The frame carries a drive and all other pieces of a server drive tray. Datum: front middle; x right, y rearward, z up, mm.

- Drive: 69.85 wide, y 22 to 122.6; M3 side screws at y 32 and 108.6, z 4.4. A 0.2 sheet lines the right side, staked at y 24, 70, 116, z 4.2, and keyed at y 12.4.
- Bay: 73 wide, 16.8 high; below the right groove its wall stands back beyond x 37.5, where the light pipes' channel ends; grooves 1 high at z 0, 79 across.
- Handle: vertical pin at x -31.2, y 8.5, 2.4 thick, 2.0 at the top, loaded with 225 N. It opens by 45°, where its shoulder stops 3.3 before the axis.
- Front moulding: reaches y 16.4; post 2.4 at x -26.1, z 0; lugs 3.1 x 0.9 at x 15.9, z ±6.05.
- Button's spring: 2.0 inside, bears on the plate at x 25.5, z -2.6.
- Spring fingers, 3.3 wide, dip to z ±7.3 at y 10.5; x -21.3 to 11.7 every 6.6, 19.8, 27.9.
- Air: x -23.9 to 12, z ±5.15; holes 6 at most.
- Light pipes pass at x 32.6, then x 36.55 below z -1.

500,000 a year.

The bay leaves 3.15 mm for both sides together, so the frame is 0.8 mm galvanised steel from a progressive die, bent at 0.65 mm inside radius. Plate and flanges form a shallow box at the front. The rails stand above mid-height and turn out into ledges, 78 mm across, which leaves the space under the right ledge to the light pipes.

The box's corner closes without welding: the ear's tab lies under the top flange, its 1.5 mm peg in a 1.7 mm hole. Each flange takes half the pin's load, at worst 112 / (2.0 x 0.8) = 70 MPa. Their front edges, 3.3 mm before the pin, stop the handle.

Fourteen holes, at most 4.45 by 4.7 mm, pass the air. Countersinks keep drive screws and stakes within the rails. The plate stops at x 30.8 to let the pipes through. The necks, 6.2 mm high, are weak sideways until a drive braces them.

CAD program (CadQuery, mm):

```python
"""Frame."""

from math import cos, radians, sin
import cadquery as cq

BAY = 35.2                                  # half the gap between the rails; the side channel's wall leaves 70.2
SCREWS_Y, SCREW_Z = (32, 108.6), 4.4
SCREW_HOLE, SCREW_SINK = 4, 5
T, R = 0.8, 0.65                            # sheet, inside bend radius
BEND = R + T
HALF, SIDE = 7.6, BAY + T                   # half the height, half the width
FLANGE_Y, PLATE_Y, EAR_Y, RAIL_Y = 7.6, 16.4, 18.8, 123
FLAT_X, FLAT_Y, FLAT_Z = SIDE - BEND, PLATE_Y - R, HALF - BEND      # where the box's bends begin
ROOT_Y, LEDGE_X, LEDGE_Z = PLATE_Y + BEND, SIDE + R, R + T / 2      # and those of the rails
NECK_X, PLATE_END = -34, 30.8               # where the flanges' bends end
TAB_X, TAB_END, TAB_TOP = 31.5, 13.4, HALF - T - 0.05               # the ear's tab lies under the top flange
TAB_Z, LAP_X = TAB_TOP - BEND, 34.9                                 # where its bend begins, and where the flange ends
PEG, PEG_D, PEG_H, PEG_HOLE = (32.95, 10.5), 1.5, 0.45, 1.7         # half-sheared from the tab; locks the box's corner
LEDGE, LEFT_LEDGE_Y, RIGHT_LEDGE_Y, RELIEF_Z = 39, 22, 20, 1.4
PIVOT = (-31.2, 8.5)
PIVOT_HOLE, PIVOT_SINK, RIVET_HOLE, RIVET_SINK = 2.5, 3.4, 2.1, 2.7     # bottom flange and lever; top flange
STOP, STOP_X = 3.3, -33.4                   # the flange's edge that ends the lever's swing: from the pivot, and its inner end
VENT_H, VENT_WEB, VENT_R, VENT_COLUMNS = 4.7, 0.9, 0.5, (3, 2, 2)   # two rows that fill each air duct
NOTCH_X, NOTCH_Y, NOTCH_Z = (14.2, 17.6), 14.2, 5.4                 # window through each flange's bend, for the bezel's lugs
EAR_SLOT_Y, EAR_SLOT_Z = (11.3, 13.5), 3                            # takes the key on the channel's tongue
WINDOW_X, WINDOW_Y, WINDOW_Z = 37.9, (58.5, 66.5), 1.6              # through the right rail and its ledge
STAKES_Y, STAKE_Z, STAKE_HOLE, STAKE_SINK = (24, 70, 116), 4.2, 2.7, 3.6    # the channel is staked into these
GLIDE, GLIDE_D, GLIDE_H = (118, 4.2), 2.4, 0.4
DIMPLE, DIMPLE_D, DIMPLE_H = (-25.8, 12.2), 1.6, 0.2                # steadies the bezel
BEAD, BEAD_L, BEAD_W, BEAD_H = (17.3, -1), 7, 1, 0.3
POST, POST_HOLE = (-26.1, 0), 2.6                                   # takes the bezel's post
FINGER_W = 3.3
FINGERS = [-21.3 + 6.6 * i for i in range(6)] + [19.8, 27.9]
SLOT_Y, LAST_SLOT = (9.7, 11), (24.4, 9.2)
OPEN = 45
DUCTS = ((-23.9, -10.8), (-9.2, 0.6), (2.2, 12))
SPRING_L = 8.8
BUTTON_SEAT = (25.5, PLATE_Y - SPRING_L, -2.6)
PIP_D, PIP_H = 1.1, 0.4                                             # on the plate, centres the button's spring


def shoulder(y):
    """Where the lever's shoulder lies at depth y; wide open, it is flat against the flange's edge."""
    return PIVOT[0] + (STOP + (y - PIVOT[1]) * cos(radians(OPEN))) / sin(radians(OPEN))


def box(u0, u1, v0, v1, r=0):
    return [(u0, v0, r), (u1, v0, r), (u1, v1, r), (u0, v1, r)]


PLATE = box(-FLAT_X, PLATE_END, -FLAT_Z, FLAT_Z)
VENTS = [box(x0 + i * pitch, x0 + (i + 1) * pitch - VENT_WEB, z, z + VENT_H, VENT_R)
         for (x0, x1), n in zip(DUCTS, VENT_COLUMNS) for pitch in [(x1 - x0 + VENT_WEB) / n]
         for i in range(n) for z in (-VENT_WEB / 2 - VENT_H, VENT_WEB / 2)]
STOP_Y = PIVOT[1] - STOP
PIVOT_EAR = [(NECK_X, FLAT_Y), (NECK_X, FLAT_Y - 0.5, 0.4), (-SIDE, FLAT_Y - 0.5, 0.5), (-SIDE, STOP_Y, 0.5),
             (STOP_X, STOP_Y, 1), (STOP_X + 1, STOP_Y + 0.3, 1), (shoulder(STOP_Y + 0.3) - 0.45, STOP_Y + 0.3, 3), (shoulder(FLANGE_Y) - 0.45, FLANGE_Y, 1)]
TOP_FLANGE = [*PIVOT_EAR, (LAP_X, FLANGE_Y, 0.4), (LAP_X, TAB_END, 1), (PEG[0], FLAT_Y - 0.5, 1), (PLATE_END, FLAT_Y - 0.5, 0.4), (PLATE_END, FLAT_Y)]
BOTTOM_FLANGE = [*PIVOT_EAR, (FLAT_X, FLANGE_Y), (FLAT_X, EAR_Y), (FLAT_X - 0.5, EAR_Y, 0.4), (PLATE_END + 1, 16.6, 0.5),
                 (PLATE_END + 1, FLAT_Y - 0.6, 0.4), (PLATE_END, FLAT_Y - 0.6, 0.4), (PLATE_END, FLAT_Y)]
TAB = [(FLAT_X, FLANGE_Y), (FLAT_X, TAB_END), (TAB_X, TAB_END, 0.4), (TAB_X, FLANGE_Y, 0.4)]
RAIL_END = [(RAIL_Y, LEDGE_Z), (RAIL_Y, HALF, 1.2)]
RIGHT_RAIL = [(FLANGE_Y, -FLAT_Z), (EAR_Y, -FLAT_Z), (EAR_Y, RELIEF_Z, 0.5), (RIGHT_LEDGE_Y, RELIEF_Z, 0.3), (RIGHT_LEDGE_Y, LEDGE_Z), *RAIL_END,
              (15.7, HALF, 1.2), (15.7, TAB_Z - 0.6, 0.6), (TAB_END, TAB_Z - 0.6, 0.5), (TAB_END, TAB_Z), (FLANGE_Y, TAB_Z)]
LEFT_RAIL = [(ROOT_Y, -FLAT_Z), (19, -FLAT_Z, 0.6), (LEFT_LEDGE_Y - 1.2, -2, 1), (LEFT_LEDGE_Y - 1.2, RELIEF_Z, 0.5), (LEFT_LEDGE_Y, RELIEF_Z, 0.3),
             (LEFT_LEDGE_Y, LEDGE_Z), *RAIL_END, (19.3, HALF, 0.8), (19.3, FLAT_Z, 0.5), (ROOT_Y, FLAT_Z)]
LEDGE_END = [(LEDGE, 117, 1), (LEDGE_X + 0.6, RAIL_Y, 0.4), (LEDGE_X, RAIL_Y)]
RIGHT_LEDGE = [(LEDGE_X, RIGHT_LEDGE_Y), (LEDGE, RIGHT_LEDGE_Y, 0.6), *LEDGE_END]
LEFT_LEDGE = [(-x, *rest) for x, *rest in [(LEDGE_X, LEFT_LEDGE_Y), (37.6, LEFT_LEDGE_Y, 0.4), (37.6, 30.6, 0.6), (LEDGE, 32, 0.6), *LEDGE_END]]
SLOTS = [(x - FINGER_W / 2 - 0.2, x + FINGER_W / 2 + 0.2, *SLOT_Y) for x in FINGERS[:-1]]
SLOTS.append((LAST_SLOT[0], FINGERS[-1] + FINGER_W / 2 + 0.2, LAST_SLOT[1], SLOT_Y[1]))


def slab(plane, corners, thickness, start=0):
    """An outline with rounded corners, extruded from start along the plane's normal."""
    points = [c[:2] for c in corners]
    sketch = cq.Sketch().polygon(points + points[:1])
    for u, v, r in (c for c in corners if len(c) > 2 and c[2]):
        sketch = sketch.vertices(cq.selectors.NearestToPointSelector((u, v, 0))).fillet(r).reset()
    return cq.Workplane(plane).workplane(offset=start).placeSketch(sketch).extrude(thickness)


def bend(centre, start, axis, length):
    """A bend in sheet that turns from the direction start about the axis."""
    c = cos(radians(45))
    return (cq.Workplane(cq.Plane(centre, start, axis))
            .moveTo(R, 0).lineTo(BEND, 0).threePointArc((BEND * c, BEND * c), (0, BEND))
            .lineTo(0, R).threePointArc((R * c, R * c), (R, 0)).close()
            .extrude(length))


def emboss(plane, d, h, length=None):
    """An emboss that rises from the plane: the metal it adds, and the hollow behind."""
    base = cq.Workplane(plane)
    base = base.slot2D(length + 2 * h, d + 2 * h) if length else base.circle(d / 2 + h)
    metal = base.extrude(h, taper=45)
    return metal, metal.translate(plane.zDir * -T)


# box: vented plate, two flanges, side ear with its tab under the top flange
frame = (
    slab("XZ", PLATE, -T, -PLATE_Y)
    .union(slab("XY", TOP_FLANGE, -T, HALF))
    .union(slab("XY", BOTTOM_FLANGE, T, -HALF))
    .union(slab("XY", TAB, -T, TAB_TOP))
    .union(bend((NECK_X, FLAT_Y, FLAT_Z), (0, 1, 0), (1, 0, 0), PLATE_END - NECK_X))
    .union(bend((NECK_X, FLAT_Y, -FLAT_Z), (0, 0, -1), (1, 0, 0), PLATE_END - NECK_X))
    .union(bend((FLAT_X, FLANGE_Y, -FLAT_Z), (1, 0, 0), (0, 1, 0), EAR_Y - FLANGE_Y))
    .union(bend((FLAT_X, FLANGE_Y, TAB_Z), (0, 0, 1), (0, 1, 0), TAB_END - FLANGE_Y))
)
# rails, each with a ledge that runs in the bay's guide
frame = (
    frame
    .union(slab("YZ", RIGHT_RAIL, T, BAY))
    .union(slab("YZ", LEFT_RAIL, -T, -BAY))
    .union(bend((-FLAT_X, ROOT_Y, -FLAT_Z), (-1, 0, 0), (0, 0, 1), 2 * FLAT_Z))
    .union(bend((LEDGE_X, RIGHT_LEDGE_Y, LEDGE_Z), (0, 0, -1), (0, 1, 0), RAIL_Y - RIGHT_LEDGE_Y))
    .union(bend((-LEDGE_X, LEFT_LEDGE_Y, LEDGE_Z), (1, 0, 0), (0, 1, 0), RAIL_Y - LEFT_LEDGE_Y))
    .union(slab("XY", LEFT_LEDGE, T, -T / 2))
    .union(slab("XY", RIGHT_LEDGE, T, -T / 2))
)
# vents, slots and windows
for vent in VENTS:
    frame = frame.cut(slab("XZ", vent, -T, -PLATE_Y))
frame = frame.cut(cq.Workplane("XZ", origin=(0, PLATE_Y, 0)).moveTo(*POST).circle(POST_HOLE / 2).extrude(-T))
for slot in SLOTS:
    frame = frame.cut(slab("XY", box(*slot, 0.4), 2 * HALF, -HALF))
for s in (1, -1):
    frame = frame.cut(slab("XY", box(*NOTCH_X, NOTCH_Y, EAR_Y, 0.4), s * HALF, s * NOTCH_Z))
frame = frame.cut(slab("YZ", box(*EAR_SLOT_Y, -EAR_SLOT_Z, EAR_SLOT_Z, 0.7), T, BAY))
frame = frame.cut(slab("XY", box(BAY - 1, WINDOW_X, *WINDOW_Y, 0.4), -HALF, WINDOW_Z))
# the tab's peg in the top flange's hole
peg = cq.Workplane("XY", origin=(*PEG, TAB_TOP)).circle(PEG_D / 2).extrude(PEG_H)
frame = (
    frame
    .cut(cq.Workplane("XY", origin=(*PEG, HALF)).circle(PEG_HOLE / 2).extrude(-T))
    .union(peg)
    .cut(peg.translate((0, 0, -T)))
)
# countersinks for the drive screws, the channel's stakes and the pivot pin
frame = (
    frame
    .copyWorkplane(cq.Workplane("YZ", origin=(SIDE, 0, 0)))
    .pushPoints([(y, SCREW_Z) for y in SCREWS_Y]).cskHole(SCREW_HOLE, SCREW_SINK, 90, T)
    .pushPoints([(y, STAKE_Z) for y in STAKES_Y]).cskHole(STAKE_HOLE, STAKE_SINK, 90, T)
    .copyWorkplane(cq.Workplane("ZY", origin=(-SIDE, 0, 0)))
    .pushPoints([(SCREW_Z, y) for y in SCREWS_Y]).cskHole(SCREW_HOLE, SCREW_SINK, 90, T)
    .copyWorkplane(cq.Workplane("XY", origin=(0, 0, HALF)))
    .pushPoints([PIVOT]).cskHole(RIVET_HOLE, RIVET_SINK, 90, T)
    .copyWorkplane(cq.Workplane("YX", origin=(0, 0, -HALF)))
    .pushPoints([PIVOT[::-1]]).cskHole(PIVOT_HOLE, PIVOT_SINK, 90, T)
)
# a glide on the left rail, a dimple on top, a bead in the ear, a pip on the plate
forms = [emboss(cq.Plane((-SIDE, *GLIDE), normal=(-1, 0, 0)), GLIDE_D, GLIDE_H),
         emboss(cq.Plane((*DIMPLE, HALF - T), normal=(0, 0, -1)), DIMPLE_D, DIMPLE_H),
         emboss(cq.Plane((SIDE, *BEAD), (0, 0, 1), (1, 0, 0)), BEAD_W, BEAD_H, BEAD_L),
         emboss(cq.Plane((BUTTON_SEAT[0], PLATE_Y, BUTTON_SEAT[2]), normal=(0, -1, 0)), PIP_D, PIP_H)]
for metal, hollow in forms:
    frame = frame.union(metal).cut(hollow)

result = frame
```
